For service, the top of an overload clutch lifts off as one pack, and this ring keeps the pack's lower plate from falling away. It sits in a groove 1.1 mm wide and 254 mm across at its floor, cut in a 256 mm spigot, and has to be fitted over the spigot's end by hand. The plate's lip, with a 257 mm bore, lies 1.5 mm above the groove's lower side, inside a 266 mm rebate; it hangs with about 20 N when lifted and must not touch the ring in service. The ring lives in grease, and 200 are used each year.

Only some 20 N hang on it, so the question is how it goes on and stays on. A sprung ring needs no thread or screw in the narrow spigot.

I coil it from flat spring-steel wire, 4 mm wide and 1 mm thick. The thickness suits the groove with 0.1 mm to spare and leaves 0.5 mm under the lip. The width brings the outside to 262 mm in the groove: that catches the lip by 2.5 mm all round and stays 2 mm inside the rebate.

Coiled to 254 mm inside, the ring would only just meet the groove's floor, and nothing would press it home or keep it there. So I coil it to 252 mm, and it grips the floor when sprung out to 254 mm. The program draws it free, as coiled.

A gap lets it be spread: about 3 mm when free, and 4 degrees, about 9 mm, in the groove. Going from 252 to 256 mm, over the spigot, bends the wire very little: 210,000 × 4 × (1/256 − 1/260) = 50 MPa on average, far below what spring steel bears, so it springs back into the groove.

CAD program (FreeCAD, mm):

```python
"""Stop ring."""

import FreeCAD as App
import Part
from FreeCAD import Vector

STOP_D, STOP_W, STOP_T, STOP_ARC = 254, 4, 1, 356  # flat-wire stop ring, as it sits in its groove
FREE_D = 252  # coiled smaller than the groove's floor, so that it grips
FREE_ARC = STOP_ARC * (STOP_D + STOP_W) / (FREE_D + STOP_W)  # the same length of wire


def band(inner_d, outer_d, low, high):
    """A plain ring in a half section: x is the radius, z the height."""
    inner_r, outer_r = inner_d / 2, outer_d / 2
    return Part.Face(Part.makePolygon([
        Vector(inner_r, 0, low),
        Vector(inner_r, 0, high),
        Vector(outer_r, 0, high),
        Vector(outer_r, 0, low),
        Vector(inner_r, 0, low),
    ]))


section = band(FREE_D, FREE_D + 2 * STOP_W, 0, STOP_T)
ring = section.revolve(Vector(0, 0, 0), Vector(0, 0, 1), FREE_ARC)

result = ring
Part.show(result)
```
